Air, mains and the lid's hinges all meet at the back of a bench centrifuge. Its rear wall is needed 1,500 times a year. Places are (x, z) in mm from the rotor's axis and the bench.

- The base's floor top is at z 22, with open slots for tabs 30 × 3 at x ±120. Its sides reach z 48, 542 apart, with inner bends of radius 4.
- The shell is 551 wide inside, its deck's underside at z 360.5.
- Two hinges take M6 screws at (±192.5, 314) and (±192.5, 342). The shut lid pulls each up with 195 N, 15 mm inside the wall; the open lid leans back on them. Ribs, 4 thick, stand beside them at x ±215.
- The chamber's rubber duct, 66 × 42 inside, presses on the wall at (0, 319).
- A fan of 115.6 bore blows inward at (−90, 90), with screws of 4.8 at ±52.5.
- Warm air leaves around (130, 190).
- A C14 inlet snaps into 27.5 × 32 at (165, 70) and grips 3 mm.
- No finger may pass.

The inlet's barbs grip 3 mm, which settles the sheet: S235, laser-cut flat and zinc plated after welding. With the lid shut, each hinge bends the wall with 195 N × 15 mm = 2.9 N m, and with the lid leaning back open, with more. The ribs beside the hinges stiffen it there.

All air openings are slots 5 or 6 mm wide, too narrow for a finger. Cutting them in the wall saves separate grilles. In front of the fan, eleven upright slots follow its round bore, with webs of 4 mm between them. Seven slots, 40 mm high, lie inside the duct's 66 × 42 mm mouth, so the rubber has an unbroken face to press on. Eight more, 80 mm high, let out the warm air.

Two tabs set the wall in the base's open slots. The foot is 534 mm wide to clear the base's inner bends. Above the base's sides the wall widens to 550 mm, and its top edge carries the deck.

The part in CadQuery (millimetres):

```python
"""Rear wall."""

from math import sqrt
import cadquery as cq

WIDTH = 554
FOOT_H = 18
DECK = 362
SHELL_T = 1.5
THIN = 3
PLATE = 4
FLOOR, CEILING = FOOT_H + PLATE, DECK - SHELL_T
BASE_W, BASE_H = 550, 30
TAB = (30, 3.5)
WALL_TAB_X = 120
INLET_AT = (165, 70)
FAN_AT = (-90, 90)
FAN_BORE = 115.6
FAN_HOLES = [(x, z) for x in (-52.5, 52.5) for z in (-52.5, 52.5)]
HINGE_X = 192.5
HINGE_SCREW_Z = (-20, -48)
BOWL_Z = 167
BOWL_WINDOW = (70, 46)
BOWL_WINDOW_Z = 152
DUCT_T = 2
DUCT_Z = BOWL_Z + BOWL_WINDOW_Z


def mirrored(corners):
    """The right half of a polygon, and then its left half."""
    return corners + [(-u, v) for u, v in reversed(corners)]


def tab(middle, edge=FLOOR):
    """The corners of a tab under an edge."""
    left, right = middle - TAB[0] / 2, middle + TAB[0] / 2
    return [(left, edge), (left, edge - TAB[1]), (right, edge - TAB[1]), (right, edge)]


def wall_outline():
    half, foot = WIDTH / 2 - 2, BASE_W / 2 - 2 * PLATE
    return mirrored([*tab(WALL_TAB_X), (foot, FLOOR), (foot, FOOT_H + BASE_H + 1), (half, FOOT_H + BASE_H + 1), (half, CEILING)])


wall = (
    cq.Workplane("XZ")
    .polyline(wall_outline())
    .close()
    .extrude(THIN)
    .edges("|Y and >Z")
    .fillet(4)
)

hinge_screws = (
    cq.Workplane("XZ")
    .pushPoints(mirrored([(HINGE_X, DECK + z) for z in HINGE_SCREW_Z]))
    .circle(6.6 / 2)
    .extrude(THIN)
)

# IEC 60320 C14 inlet with fuse
inlet = cq.Workplane("XZ").pushPoints([INLET_AT]).rect(27.5, 32).extrude(THIN)

# the chamber's air leaves here
chamber_slots = (
    cq.Workplane("XZ", origin=(0, 0, DUCT_Z))
    .rarray(9, 1, 7, 1)
    .slot2D(BOWL_WINDOW[1] - 3 * DUCT_T, 5, 90)
    .extrude(THIN)
)

# the motor's air leaves here and at the sides
motor_slots = (
    cq.Workplane("XZ", origin=(130, 0, 190))
    .rarray(12, 1, 8, 1)
    .slot2D(80, 6, 90)
    .extrude(THIN)
)

fan = cq.Workplane("XZ", origin=(FAN_AT[0], 0, FAN_AT[1])).pushPoints(FAN_HOLES).circle(5.2 / 2)
for x in range(-50, 51, 10):
    fan = fan.pushPoints([(x, 0)]).slot2D(round(sqrt(FAN_BORE ** 2 - 4 * x ** 2)), 6, 90)
fan = fan.extrude(THIN)

result = wall.cut(hinge_screws).cut(inlet).cut(chamber_slots).cut(motor_slots).cut(fan)
```
